- Keeps a pushed plastic rod in the groove of a rotor on a sampler's rear wall, and carries the parts that sense home and collision.
- Datum: the rotor's axis at the wall; u sideways, v up, w outward.
- Rotor: drum radius 50.6 mm; disc radius 64 mm at w = 16 to 18.
- Rod: 1.6 mm, centred on radius 50 at w = 6.5. It is clamped at 112 degrees, runs clockwise and leaves upward at u = -50. The clamp must stay reachable.
- Push: 13 N at a stall, so 0.26 N/mm outward.
- A PTFE strip, 9.7 x 2.5 mm, lines the rod's path.
- Guide block: rests at v = 47, u = -59 to -47. In a collision its tail, at u = -183, comes down to v = 47. A 6 mm spring stands under it at u = -175, w = 9, from v = 40 to 52.
- Switches: screwed down at u = 74.5, v = 0 and u = -206.5, v = 47, both at w = 17.
- 1,000 a year; damp, acid air.

One body should hold rod, switches and the guide block's seat, so that their places depend on one set-up. I mill it from 22 mm acetal plate, which stands damp and thin acid vapour and needs no mould. Strong mineral acids attack acetal, so splashes must be wiped off at once with a wet cloth; rinse water would run into the switches.

The bore has a radius of 51.2 mm. The strip's face lies there, 0.4 mm outside the rod, so the rod cannot leave its groove. The strip sits in a milled bed, open to the wall, and runs 276 degrees round the rotor and on up the straight exit. On the upper right a ring guard carries it. The guard ends at 105 degrees, which leaves the clamp free at 112.

From w = 11.5 outward, a recess of 130 mm diameter clears the rotor's disc.

A horn reaches sideways to u = -215 with its top at v = 47. It is the guide block's seat, the stop for its tail and the base of the collision switch. A cup 7 mm deep holds the spring. Five M4 holes fix the body to the wall, one of them out on the horn.

CAD program (OpenSCAD, mm):

```openscad
/*
Rotor shroud.
*/

$fn = 96;
FINE = 360;  // facets of the large circles
eps = 0.01;

CABLE_R = 50;
ROTOR_R = CABLE_R + 0.6;
DISC_R = 64;
DISC_W = 17;
SHROUD_R = ROTOR_R + 0.6;  // the shroud holds the pushed cable in its groove from the clamp to the exit
GUARD_ANGLE = 105;
LINER = [9.7, 2.5];  // PTFE guide strip to ISO 10766, on which it slides
LINER_FROM = 96;  // its first angle
LINER_TO = 38;  // its last v
SHROUD_T = 22;
SHROUD_HALF = 80;
SHROUD_UNDER = -70;
HORN_TOP = 47;
HORN_DEEP = 20;
HORN_END = -215;
SHROUD_FILLET = 6.5;
SHROUD_SCREWS = [[-71, -61], [71, -61], [-72, 8], [72, -22], [-190, 37]];
HOME_SENSOR = 74.5;
CRASH_SENSOR = -206.5;
BLOCK_GAP = 3;
SPRING_U = -175;
SPRING_W = 9;
SPRING = [6, 0.6, 12];  // outside, wire, fitted length
PITCH = 0.5;  // M3
CLEAR = 4.5;  // M4
SMALL_TAP = [3, 7];

DISC_ROOM = [2 * DISC_R + 2, DISC_W - 5.5];  // the shroud's recess: diameter, floor
LINER_R = SHROUD_R + LINER[1];
LINER_ROOM = LINER[0] + 0.1;
LINER_SLOT = 5;
SPRING_SEAT = SPRING[0] + 1;
SPRING_CUP = 2;
SPRING_WELL = SPRING[2] - SPRING_CUP - BLOCK_GAP;

function drill_depth(depth) = depth + 3 * PITCH;

function polar(r, angle) = [r * cos(angle), r * sin(angle)];

function arc(centre, r, from, to, steps = 24) =
    [for (i = [0:steps]) centre + polar(r, from + (to - from) * i / steps)];

// A blind tapped hole down along -y: the thread, and the tap drill's hole below it.
module tapped(size, depth) {
    core = (size - PITCH) / 2;
    deep = drill_depth(depth);
    rotate([90, 0, 0])
        rotate_extrude()
            polygon([[0, -eps], [size / 2, -eps], [size / 2, depth], [core, depth], [core, deep], [0, deep + 0.6 * core]]);
}

module guard() {
    intersection() {
        polygon([[0, -1], [2 * DISC_R, -1], polar(2 * DISC_R, GUARD_ANGLE / 2), polar(2 * DISC_R, GUARD_ANGLE), [0, 0]]);
        circle(DISC_R, $fn = FINE);
    }
}

// The fillet between the guard's rim and the shroud's top edge.
module guard_fillet() {
    f = SHROUD_FILLET;
    x = sqrt(pow(DISC_R + f, 2) - f * f);
    difference() {
        polygon([[0, -1], [x, -1], [x, f], [0, 0]]);
        translate([x, f]) circle(f);
    }
}

module shroud_outline() {
    r = SHROUD_R;
    f = SHROUD_FILLET;
    neck = [-SHROUD_HALF, HORN_TOP - HORN_DEEP];
    difference() {
        union() {
            polygon(concat(
                arc([-SHROUD_HALF + f, SHROUD_UNDER + f], f, 180, 270),
                arc([SHROUD_HALF - f, SHROUD_UNDER + f], f, 270, 360),
                [[SHROUD_HALF, 0], [-r, 0], [-r, HORN_TOP], [HORN_END, HORN_TOP], [HORN_END, neck[1]]],
                arc(neck - [f, f], f, 90, 0)
            ));
            guard();
            guard_fillet();
        }
        circle(r, $fn = FINE);
    }
}

// The strip's bed, a slot that is open to the rotor and to the wall:
// clockwise round the rotor from the guard's end, and up the horn.
module liner_pocket() {
    middle = LINER_R - LINER_SLOT / 2;
    difference() {
        circle(LINER_R, $fn = FINE);
        circle(LINER_R - LINER_SLOT, $fn = FINE);
        polygon([[0, 0], polar(2 * LINER_R, LINER_FROM), polar(2 * LINER_R, (LINER_FROM + 180) / 2), [-2 * LINER_R, 0]]);
    }
    translate([-LINER_R, 0]) square([LINER_SLOT, LINER_TO]);
    for (end = [polar(middle, LINER_FROM), [-middle, LINER_TO]])
        translate(end) circle(d = LINER_SLOT);
}

module shroud() {
    difference() {
        linear_extrude(SHROUD_T) shroud_outline();
        translate([0, 0, DISC_ROOM[1]])
            cylinder(d = DISC_ROOM[0], h = SHROUD_T, $fn = FINE);
        // room for the home switch
        translate([SHROUD_R, 0, DISC_ROOM[1]])
            cube([SHROUD_HALF - SHROUD_R + eps, HORN_TOP, SHROUD_T]);
        translate([0, 0, -eps])
            linear_extrude(LINER_ROOM + eps) liner_pocket();
        for (p = SHROUD_SCREWS)
            translate([p[0], p[1], -eps])
                cylinder(d = CLEAR, h = SHROUD_T + 2 * eps);
        translate([HOME_SENSOR, 0, DISC_W]) tapped(SMALL_TAP[0], SMALL_TAP[1]);
        translate([CRASH_SENSOR, HORN_TOP, DISC_W]) tapped(SMALL_TAP[0], SMALL_TAP[1]);
        translate([SPRING_U, HORN_TOP + eps, SPRING_W])
            rotate([90, 0, 0])
                cylinder(d = SPRING_SEAT, h = SPRING_WELL + eps);
    }
}

shroud();
```
